- Turns the steering shaft of a rover's front wheel, up to 97° each way.
- Datum: the shaft's axis, and z = 0 at the upper bearing's inner ring, on which the gear sits.
- Shaft 30 mm, with an 8 x 7 x 20 key centred at z = 10. A nut presses down at z = 24 and sets the bearings through the gear.
- Pinion: 18 teeth, module 2, 20°, 16 wide from z = 8 to 24, its axis 78 mm away.
- A lip seal for a 42 mm running surface fills z = 0 to 7.
- The opening above, through which the gear is fitted, is 136 mm wide.
- Torque at the shaft: 38 N m rated, 60 peak.
- In a closed, greased housing. 50 a year.

A centre distance of 78 mm at module 2 means 78 teeth in all, so 60 here and a reduction of 3.33. The tip diameter is 124 mm, which passes the opening. At 60 N m the teeth carry 1,000 N. Over a 16 mm face that is about 74 MPa at the root, which unhardened C45 bears easily; wear of the flanks is to be tested.

One turned blank does three jobs. Its 42 mm hub, 8 mm long, fits inside the seal as the running surface and rests on the bearing's inner ring. The nut's force passes straight through it. The toothed disc starts 1 mm above the seal.

The bore is 30 mm, with a keyway 8 wide and 3.3 deep broached right through. The key sees 4 kN at peak torque, about 110 MPa on its straight flanks. The teeth are hobbed, thinned by 0.15 mm for backlash, and the gear is blackened, as it lives in grease.

CAD program (FreeCAD, mm):

```python
"""Steering gear. Here z = 0 is the toothed disc's lower face, 8 mm above the bearing's inner ring; the hub reaches down to z = -8."""

import math
import FreeCAD as App
import Part
from FreeCAD import Vector


def polar(r, degrees):
    return Vector(r * math.cos(math.radians(degrees)), r * math.sin(math.radians(degrees)), 0)


EDGE = 0.5  # chamfer of turned edges
MODULE = 2
GEAR_TEETH = 60
BACKLASH = 0.15
GEAR_WIDTH = 16
TAPER = (30, 55, 17)  # 32006
UPPER_CUP = 618
GEAR_Z = 643
GEAR_SEAT = UPPER_CUP + TAPER[2]
GEAR_SEAL = (42, 55, 7)
KEY_W, KEY_HUB = 8, 3.3  # DIN 6885


def involute(teeth):
    """Spur teeth of 20 degrees, one of them on +x."""
    pitch_r = MODULE * teeth / 2
    base, root, tip = pitch_r * math.cos(math.radians(20)), pitch_r - 1.25 * MODULE, pitch_r + MODULE

    def roll(r):
        a = math.acos(base / r)
        return math.tan(a) - a

    def half(r):
        return math.degrees((math.pi * MODULE / 2 - BACKLASH) / (2 * pitch_r) + roll(pitch_r) - roll(r))

    def flank(at, s, radii):
        curve = Part.BSplineCurve()
        curve.interpolate([polar(r, at + s * half(r)) for r in radii])
        return curve.toShape()

    radii = [root + (tip - root) * f for f in (0, 0.1, 0.35, 0.65, 1)]
    gap = 180 / teeth
    edges = []
    for k in range(teeth):
        at = 360 * k / teeth
        edges.append(flank(at, -1, radii))
        edges.append(Part.Arc(*[polar(tip, at + s * half(tip)) for s in (-1, 0, 1)]).toShape())
        edges.append(flank(at, 1, radii[::-1]))
        edges.append(Part.Arc(*[polar(root, at + gap + s * (gap - half(root))) for s in (-1, 0, 1)]).toShape())
    return Part.Face(Part.Wire(edges))


def spin(corners):
    """Revolves an outline of (radius, z) about z."""
    points = [Vector(r, 0, z) for r, z in corners]
    face = Part.Face(Part.makePolygon(points + points[:1]))
    return face.revolve(Vector(0, 0, 0), Vector(0, 0, 1), 360)


bottom = GEAR_SEAT - GEAR_Z
tip_r = MODULE * (GEAR_TEETH + 2) / 2
hub_r = GEAR_SEAL[0] / 2
bore_r = TAPER[0] / 2

# Toothed disc; the blank stands 1 mm proud of the tips and its seam lies in a tooth gap
blank = spin([
    (0, 0),
    (tip_r - EDGE, 0),
    (tip_r + 1, EDGE + 1),
    (tip_r + 1, GEAR_WIDTH - EDGE - 1),
    (tip_r - EDGE, GEAR_WIDTH),
    (0, GEAR_WIDTH),
]).rotated(Vector(0, 0, 0), Vector(0, 0, 1), 180 / GEAR_TEETH)
disc = involute(GEAR_TEETH).extrude(Vector(0, 0, GEAR_WIDTH)).common(blank)

# Hub, reaching up into the disc
hub = spin([
    (0, bottom),
    (hub_r - EDGE, bottom),
    (hub_r, bottom + EDGE),
    (hub_r, GEAR_WIDTH / 2),
    (0, GEAR_WIDTH / 2),
])

# Bore with chamfered ends, run 1 mm past both faces
bore = spin([
    (0, bottom - 1),
    (bore_r + EDGE + 1, bottom - 1),
    (bore_r, bottom + EDGE),
    (bore_r, GEAR_WIDTH - EDGE),
    (bore_r + EDGE + 1, GEAR_WIDTH + 1),
    (0, GEAR_WIDTH + 1),
])

keyway = Part.makeBox(bore_r + KEY_HUB, KEY_W, GEAR_WIDTH - bottom + 2, Vector(0, -KEY_W / 2, bottom - 1))

gear = disc.fuse(hub).removeSplitter()
gear = gear.cut(bore).cut(keyway)

result = gear.removeSplitter()
Part.show(result)
```
